- Holds the two contacts of an underwater plug and takes the pull of its coupling nut.
- Datum: the plug body's front face; z toward the socket.
- Body: PVC, bore 11.7, 3.5 deep. The chamber behind it is filled with resin just before this part shuts it.
- Nut: its inner ring, bore 14.4, lies from z = 0.2 to 2.4; ahead of that the bore is 17, threaded up to the nut's front at z = 11.5. It must turn freely and not come off.
- Contacts: barbed shank 2.64, rear collar 3.3, at x = ±2.8. They are pushed in from behind with wires on, and stand out 6 in front.
- Socket: a hole for a 2.5 mm peg, 4.4 off the contacts' line. The peg must enter before contacts and thread. The nut draws this part's front face against the socket's O-ring, which keeps the water out.
- 29 V, up to 8.2 A; pool water outside.
- Make 20,000 a year.

The nut fixes the outline: a 14 mm neck for it to turn on, and ahead of that a 16.4 flange. The flange passes the 17 bore but overlaps the inner ring by 1 mm all round, so the nut is captive and pulls the plug home. At 3 mm thick it also gives the contacts their grip: 2.55 holes, 0.09 under the barbed shanks. Outside the peg its front face leaves a flat ring 2.5 wide for the socket's O-ring.

Behind the flange a 9.4 bore clears both contact collars, which span 8.9, and lets resin in to back the contacts. With the contacts up, this closed bore would hold its air and keep the resin out, so once the cement grips, the plug is stood contacts down until the resin sets. The 11.6 tail fits the body's mouth. PVC on PVC allows solvent cement, which closes that joint.

The peg stands 7.6 out, 1.6 beyond the contacts and 1.7 beyond the nut, so swapped poles are stopped before anything touches. It is moulded on, with a chamfered tip.

The mould parts behind the flange, and the neck, tail and bore all draw rearward. No slide is needed.

The part in build123d (millimetres):

```python
"""Plug insert. Tail for the body, neck for the nut, and the face that carries the pins.

z runs from the plug's rear end: the body's front face, the brief's datum, is at PLUG_FACE = 52.
"""

from math import radians, tan
from build123d import *

DRAFT = 1  # degrees, peg
FINE_DRAFT = 0.6  # degrees, tail, neck, flange and bore
PLUG_COLLAR_Z = 50
PLUG_COLLAR_T = 2
INSERT_D, INSERT_Z, INSERT_T, INSERT_NECK_D = 16.4, 54.6, 3, 14
INSERT_TAIL_D, INSERT_TAIL_Z, INSERT_BORE = 11.6, 48.5, 9.4
PEG_D, PEG_AT, PEG_OUT = 2.5, 4.4, 7.6  # enters ahead of pins and thread, and keeps the poles from being swapped
PIN_AT = 2.8
PIN_HOLE = 2.55
PLUG_FACE = PLUG_COLLAR_Z + PLUG_COLLAR_T
BASE = (Align.CENTER, Align.CENTER, Align.MIN)


def rise(run, angle=DRAFT):
    return run * tan(radians(angle))


def pin(d, z0, z1, draft=FINE_DRAFT, mode=Mode.ADD):
    """A boss or cored hole of diameter d at z0 that narrows toward z1, at each current location."""
    ends = [d / 2, d / 2 - rise(abs(z1 - z0), draft)][:: 1 if z1 > z0 else -1]
    with Locations((0, 0, min(z0, z1))):
        if draft:
            Cone(*ends, abs(z1 - z0), align=BASE, mode=mode)
        else:
            Cylinder(d / 2, abs(z1 - z0), align=BASE, mode=mode)


def rod(d, z0, z1, mode=Mode.ADD):
    pin(d, z0, z1, 0, mode)


with BuildPart() as insert:
    pin(INSERT_TAIL_D, PLUG_FACE, INSERT_TAIL_Z + 0.2)
    chamfer(insert.edges().group_by(Axis.Z)[0], 0.3)
    pin(INSERT_NECK_D, INSERT_Z, PLUG_FACE)
    pin(INSERT_D, INSERT_Z, INSERT_Z + INSERT_T)
    pin(INSERT_BORE, INSERT_TAIL_Z, INSERT_Z, mode=Mode.SUBTRACT)
    with Locations((0, PEG_AT, INSERT_Z + INSERT_T)):
        pin(PEG_D, 0, PEG_OUT, DRAFT)
    chamfer(insert.edges().group_by(Axis.Z)[-1], 0.4)
    with Locations((PIN_AT, 0), (-PIN_AT, 0)):
        rod(PIN_HOLE, INSERT_Z, INSERT_Z + INSERT_T, Mode.SUBTRACT)

result = insert.part
```
